A rain and dust hood for a cable junction box on a machine's gripper.
- Datum: top edge of the box's steel back plate, at the middle of its rear face.
- The box with its back plate is 350 mm wide and 83 mm deep, with a flat top 1 mm above the plate's edge. The joint between box and plate lies open along that top. The box is folded from sheet, and its four corners are slits 5 mm wide.
- Cables leave through both side walls, 83 mm below the top. They are 10 mm thick and lie loose in grommets of 14 mm bore. A third cable, 13 mm thick, comes in through the bottom in a grommet of the same size.
- The gripper turns up to 95° to either side, and the box, 238 mm high, turns with it.
- The back plate has two M6 threads 17 mm below its top edge, 100 mm to each side.
- Free width: 290 mm to each side.
- The box's front comes off for wiring, by screws 56 mm below the top.
- No load beyond knocks and vibration. Quantity: 120 a year.

Water gets in along the joint on top, so the hood covers that joint and sheds the water away from the cable entries. It is one piece of 1.9 mm DC01, laser-cut, folded down on four sides and painted.

At 430 mm wide it stands out 40 mm beyond each side of the box, so that drips fall clear of the walls where the cables come out. In front it overhangs by 13 mm. Its rim hangs 32 mm below the box's top. That shields the joint but stays above the cable entries and the front's screws. The rim also hangs in front of the box, so the hood comes off first when the box is opened.

The rear wall lies flat against the back plate, and two M6 screws through 6.6 mm holes hold it there. They hold the hood's underside 1.5 mm above the box. If it rested on the box, the plate's sharp rear top edge would run 0.2 mm into the fold's inside radius of 2 mm. Lifted, the underside lies 2.5 mm above that edge, which stays clear even if the hood sinks by the holes' play of 0.3 mm. No hole is needed in the top, where it would leak.

The hood keeps rain out only while the gripper is level. Turned by 90°, the box has one side uppermost, where 206 mm of the joint, a cable entry and an open corner lie beyond the rim, and water gets in. At 95° the bottom with its cable entry faces slightly up as well. The box's designer is therefore asked for three changes: the joint sealed all round with silicone, renewed each time the box is opened; the box's four corners closed with seam sealer; and M20 cable glands to suit the cables, in holes opened to 20.5 mm, in place of all three grommets. Until the box has them, the machine must not work in rain. The hood leaves room for the side glands: its rim stays 51 mm above their middles. The model shows the hood alone.

CAD program (CadQuery, mm):

```python
"""Junction cap."""

import math
import cadquery as cq

T2 = 1.9
BEND_R = 2  # inside radius of the folds in 1.9 sheet
CLEAR = {3: 3.4, 4: 4.5, 5: 5.5, 6: 6.6, 8: 9, 10: 11, 12: 13.5, 16: 17.5}
JUNCTION_Z = (690, 928)
JUNCTION_CAP, CAP_SCREWS = (98, 430, 35), [(-100, 910), (100, 910)]
CAP_LIFT = 1.5  # from the box's top to the cap's underside, so that the back plate's edge clears the fold's inside radius


def wall(out, half, t, drop):
    """A fold and the wall below it, at +x; out: where the fold begins."""
    r, back, s = BEND_R, BEND_R + t, math.sqrt(0.5)
    return (
        cq.Workplane("XZ")
        .moveTo(out, 0)
        .threePointArc((out + back * s, back * s - back), (out + back, -back))
        .lineTo(out + back, -drop)
        .lineTo(out + r, -drop)
        .lineTo(out + r, -back)
        .threePointArc((out + r * s, r * s - back), (out, -t))
        .close()
        .extrude(half, both=True)
    )


def lid(length, width, t, drop):
    """A folded lid. Its corners stay open by about 5 mm. Its outer top lies at z = 0, centred; drop: how far the walls hang down."""
    relief, back = t / 2 + 0.5, BEND_R + t
    a, b = length / 2 - back, width / 2 - back
    body = (
        cq.Workplane("XY")
        .rect(2 * a, 2 * b)
        .extrude(-t)
        .edges("|Z")
        .chamfer(relief)
    )
    for k in range(4):
        out, half = ((a, b - relief), (b, a - relief))[k % 2]
        body = body.union(wall(out, half, t, drop).rotate((0, 0, 0), (0, 0, 1), 90 * k))
    return body


def make_junction_cap():
    """About the middle of its top; its rim hangs over the box."""
    length, width, drop = JUNCTION_CAP
    screws = (
        cq.Workplane("YZ", origin=(length / 2, 0, 0))
        .pushPoints([(y, z - JUNCTION_Z[1] - CAP_LIFT - T2) for y, z in CAP_SCREWS])
        .circle(CLEAR[6] / 2)
        .extrude(5, both=True)
    )
    return lid(length, width, T2, drop).cut(screws)


result = make_junction_cap()
```
